This part joins the carriage of a dispensing robot to the guides of its cantilever arm, 100 a year. From the carriage's centre, two raised ears below it span x ±85 at y ±72 to ±92 mm, with M5 threads at (±78, ±82) and 6 mm pin holes at (0, ±82); on top sit four guide blocks centred at (±50, ±50), each with four M5 threads, 32 mm apart in x and 36 mm in y, and a drive bracket with M5 threads at (±18, -16.5). A cable chain's foot needs two M4 threads at x -118 and -90, y 101, with 7 mm cables passing beneath it above the ears' level in a tray that hangs from the outer edge by three M3 screws at y -55, 20 and 95, 4 mm below the plate's top, and the arm loads the blocks with up to 170 N m of tilt while its needles work 680 mm ahead.

Stiffness decides this plate, because any tilt here grows towards the needles. I mill it from 6061, 16 mm thick. The tilt loads the block rows with 1.7 kN up and down at y ±50, between ears at ±82. A strip 170 mm wide bends 0.004 mm there, which is 0.06 mm at the needles. Half the thickness would give eight times that.

Blocks and drive bracket are screwed from below, with heads sunk 5.5 mm so that nothing stands out underneath. Four M5 screws from above hold it to the carriage, and two pin holes bring it back to the same place after service.

On the left a wing runs out to x -131 for the chain's foot. It is only 8 mm thick, cut from below, so the 7 mm cables pass under it. Three M3 threads in its edge take the cable tray.

The model, in build123d:

```python
"""Bridge."""

from build123d import *

UP = (0, 0, 1)
DOWN = (0, 0, -1)
RIGHT = (1, 0, 0)
LOW = (Align.CENTER, Align.CENTER, Align.MIN)
CUT = Mode.SUBTRACT
PITCH = {3: 0.5, 4: 0.7, 5: 0.8, 6: 1, 8: 1.25, 12: 1.75, 20: 2.5}  # ISO metric coarse
CLEAR = {3: 3.4, 4: 4.5, 5: 5.5, 6: 6.6, 8: 9, 12: 13.5}  # ISO 273 medium
SINK = {3: 6.5, 4: 8, 5: 9.5, 6: 11}  # counterbores for ISO 4762
DOWEL = 6


def grid(xs, ys):
    return [(x, y) for x in xs for y in ys]


def row(count, pitch, middle=0):
    return [middle + (k - (count - 1) / 2) * pitch for k in range(count)]


def both(half):
    return (-half, half)


DECK_Z = 728
GROOVE_DEEP = 48
X_Y = 750
SADDLE = (85, 92)
EAR_Z = 88
BRIDGE_SCREWS, BRIDGE_DOWELS = grid((-78, 78), both(82)), grid((0,), both(82))
BRIDGE_T, BRIDGE_Y, WING_T, WING_X = 16, (-SADDLE[1], 108), 8, -131
BRIDGE_Z = DECK_Z + EAR_Z + BRIDGE_T
HARNESS_SCREWS = grid(row(3, 75, 770), (BRIDGE_Z - WING_T / 2,))
Y_RAIL_X = 50
Y_NUT = 751
Y_BRACKET = 35
Y_BLOCKS, Y_BRACKET_SCREWS = grid(both(Y_RAIL_X), both(50)), grid(both(18), (Y_NUT - Y_BRACKET / 2 - X_Y,))
RAIL_20 = dict(w=20, h=17.5, waist=14.6, pitch=60, hole=6, head=9.5, sink=8.5, top=30, gap=4.6, wide=44, long=77.5, steel=50.5, holes=grid(both(18), both(16)), m=5, deep=6)
CHAIN_LIFT = 1
CHAIN_SCREWS = both(14)
X_CHAIN = dict(pitch=30, h=20, r=55, links=25, start=-30, end=-30, way=1, at=600, z=DECK_Z - GROOVE_DEEP + CHAIN_LIFT + 10)
Y_CHAIN = dict(pitch=36, h=22, r=55, links=14, start=863, end=1037, way=-1, at=-104, z=BRIDGE_Z + CHAIN_LIFT + 11)


def chain_point(chain, along, z, across=0):
    return (along, chain["at"] + across, z) if chain is X_CHAIN else (chain["at"] + across, along, z)


def chain_screws(chain, end):
    return [chain_point(chain, chain[end] + chain["way"] * chain["pitch"] / 3, 0, a)[:2] for a in CHAIN_SCREWS]


def block_holes(rail, blocks, turned=False):
    return [(x + (v if turned else u), y + (u if turned else v)) for x, y in blocks for u, v in rail["holes"]]


def on_z(z, points, x=0, y=0):
    return [(x + u, y + v, z) for u, v in points]


def on_x(x, points, y=0, z=0):
    return [(x, y + u, z + v) for u, v in points]


def block(x, y, z, mode=Mode.ADD):
    with Locations((sum(x) / 2, sum(y) / 2, sum(z) / 2)):
        Box(abs(x[1] - x[0]), abs(y[1] - y[0]), abs(z[1] - z[0]), mode=mode)


def rods(d, points, way, length, mode=Mode.ADD):
    with Locations(*[Location(Plane(p, z_dir=way)) for p in points]):
        Cylinder(d / 2, length, align=LOW, mode=mode)


def holes(d, points, way, depth):
    rods(d, points, way, depth, CUT)


def tapped(m, points, way, depth):
    """A blind thread; its core is drilled three pitches deeper."""
    holes(m, points, way, depth)
    holes(m - PITCH[m], points, way, depth + 3 * PITCH[m])


def sunk(m, points, way, through, sink):
    holes(CLEAR[m], points, way, through)
    holes(SINK[m], points, way, sink)


with BuildPart() as part:
    block((WING_X, SADDLE[0]), BRIDGE_Y, (0, BRIDGE_T))
    block((WING_X, -SADDLE[0]), BRIDGE_Y, (0, BRIDGE_T - WING_T), CUT)
    sunk(5, on_z(0, block_holes(RAIL_20, Y_BLOCKS, True) + Y_BRACKET_SCREWS), UP, BRIDGE_T, 5.5)
    sunk(5, on_z(BRIDGE_T, BRIDGE_SCREWS), DOWN, BRIDGE_T, 6)
    holes(DOWEL, on_z(0, BRIDGE_DOWELS), UP, BRIDGE_T)
    holes(4, on_z(BRIDGE_T, chain_screws(Y_CHAIN, "start"), 0, -X_Y), DOWN, BRIDGE_T)
    tapped(3, on_x(WING_X, HARNESS_SCREWS, -X_Y, BRIDGE_T - BRIDGE_Z), RIGHT, 8)

result = part.part
```
